- Carries the controls of a 45 kg combat robot, about 0.8 kg in all, inside its open machinery bay. One is needed.
- Datum: middle of the shelf's rear edge, top face; the box's wall stands right behind that edge.
- Slides in from the rear between two wooden side plates, 262 mm apart. Each has a groove 6 mm deep and 12.2 mm wide, running 145 mm forward.
- Wood screws of 4 mm come through the side plates 55 and 115 mm ahead of the datum, at mid-thickness.
- Drive motors and their leads take the room from 150 mm ahead of the datum.
- Three speed controllers: centres 42 mm ahead, at 0 and ±82 mm across; fixing ears ±34 mm from each centre; 64 mm deep.
- Power board: four holes, 5 and 115 mm to the right, 89 and 135 mm ahead; its front edge is 140 mm ahead.
- Power link: two holes, 94 mm to the left, 89 and 135 mm ahead.
- Dry, with hard knocks.

The shelf has to hold light electronics through hard knocks and take screws anywhere, so I rout it from 12 mm plywood and paint it. Plywood needs no inserts, and it keeps bare terminals off metal. The thickness fills the 12.2 mm grooves with 0.2 mm to slide. Two coats of paint, about 0.04 mm each, on both faces would take 0.16 mm of that, so top and underside stay bare over the outer 6 mm at each side, the most that can run in a groove.

It is 273 mm wide, 0.5 mm short of the groove's floor at each side. The floors are 274 mm apart: a shelf of that width would have nothing to slide across the bay, and paint on its two edges would make it 0.16 mm too wide. At 273 mm, 0.84 mm is left after painting. The depth is 145 mm: the power board ends at 140, and the room of the drive motors and their leads begins at 150.

Each edge has two 2.8 mm pilot holes, 23.5 mm deep, for the screws through the side plates. The eight holes for the controllers and the link are 2.5 mm, and the four for the board are 2 mm. All twelve go right through, so they can be drilled from the top without a depth stop.

The part in build123d (millimetres):

```python
"""Shelf.

The origin is the middle of the underside: the brief's datum is at (0, 72.5, 12), ahead is -y and left is +x.
Places in the robot are given with that datum at (0, 0, 100).
"""

from build123d import *

LEFT, RIGHT = 1, -1
SIDES = (LEFT, RIGHT)
PILOT = {2.9: 2.0, 3.5: 2.5, 4: 2.8, 4.2: 3.0, 4.8: 3.4}
BAY_IN = 131
SIDE_T = 18
PLY_T = 12
BAY_OUT = BAY_IN + SIDE_T
SHELF_Z, SHELF_L, SHELF_GROOVE = 100, 145, 6
SHELF_GAP = 0.5  # from each edge to the floor of its groove, before paint
CONTROLLER_X, CONTROLLER_Y, CONTROLLER_EAR = (82, 0, -82), -42, 34
PCB_L, PCB_W, PCB_T, PCB_MARGIN = 120, 56, 1.6, 5
PCB_X, PCB_Y, PCB_LIFT = -60, -112, 6
LINK_X = 94
LINK_EAR = 23


def spot(point, axis, turn=0):
    """A place whose z runs along the axis."""
    x_dir = (0, axis[0], 0) if abs(axis[0]) == 1 else (1, 0, 0)
    return Location(Plane(point, x_dir, axis)) * Rot(0, 0, turn)


def outward(side, x, y, z, turn=0):
    """A place x from the middle on that side, with its z pointing out and its y up."""
    return spot((side * x, y, z), (side, 0, 0), turn)


def within(frame, places):
    """Places in the robot, as the piece that stands at frame sees them."""
    return [frame.inverse() * place for place in places]


def both(places_of):
    return [place for side in SIDES for place in places_of(side)]


SHELF_AT = Pos(0, -SHELF_L / 2, SHELF_Z - PLY_T)
SHELF_SCREWS = both(lambda s: [outward(s, BAY_OUT, y, SHELF_Z - PLY_T / 2) for y in (-115, -55)])
CONTROLLERS_AT = [Pos(x, CONTROLLER_Y, SHELF_Z) for x in CONTROLLER_X]
PCB_AT = Pos(PCB_X, PCB_Y, SHELF_Z + PCB_LIFT)
PCB_HOLES = [(a * (PCB_L / 2 - PCB_MARGIN), b * (PCB_W / 2 - PCB_MARGIN)) for a in SIDES for b in SIDES]
PCB_SCREWS = [PCB_AT * Pos(x, y, PCB_T) for x, y in PCB_HOLES]
LINK_AT = Pos(LINK_X, PCB_Y, SHELF_Z)
EAR_SCREWS = [
    *[at * Pos(x, 0, 3) for at in CONTROLLERS_AT for x in (-CONTROLLER_EAR, CONTROLLER_EAR)],
    *[LINK_AT * Pos(0, y, 3) for y in (-LINK_EAR, LINK_EAR)],
]
BELOW = (Align.CENTER, Align.CENTER, Align.MAX)


def drill(places, d, depth):
    """Holes down the -z of each place."""
    with Locations(*places):
        Cylinder(d / 2, depth, align=BELOW, mode=Mode.SUBTRACT)


def pilot(places, d, length):
    """Pilot holes for screws that cut their own thread."""
    drill(places, PILOT[d], length + 1)


def plate(width, height, thickness, align=Align.CENTER):
    with BuildSketch() as outline:
        Rectangle(width, height, align=align)
    extrude(outline.sketch, thickness)


with BuildPart() as shelf:
    plate(2 * (BAY_IN + SHELF_GROOVE - SHELF_GAP), SHELF_L, PLY_T)
    pilot(within(SHELF_AT, SHELF_SCREWS), 4, 35)
    pilot(within(SHELF_AT, EAR_SCREWS), 3.5, 16)
    pilot(within(SHELF_AT, PCB_SCREWS), 2.9, 20)

result = shelf.part
```
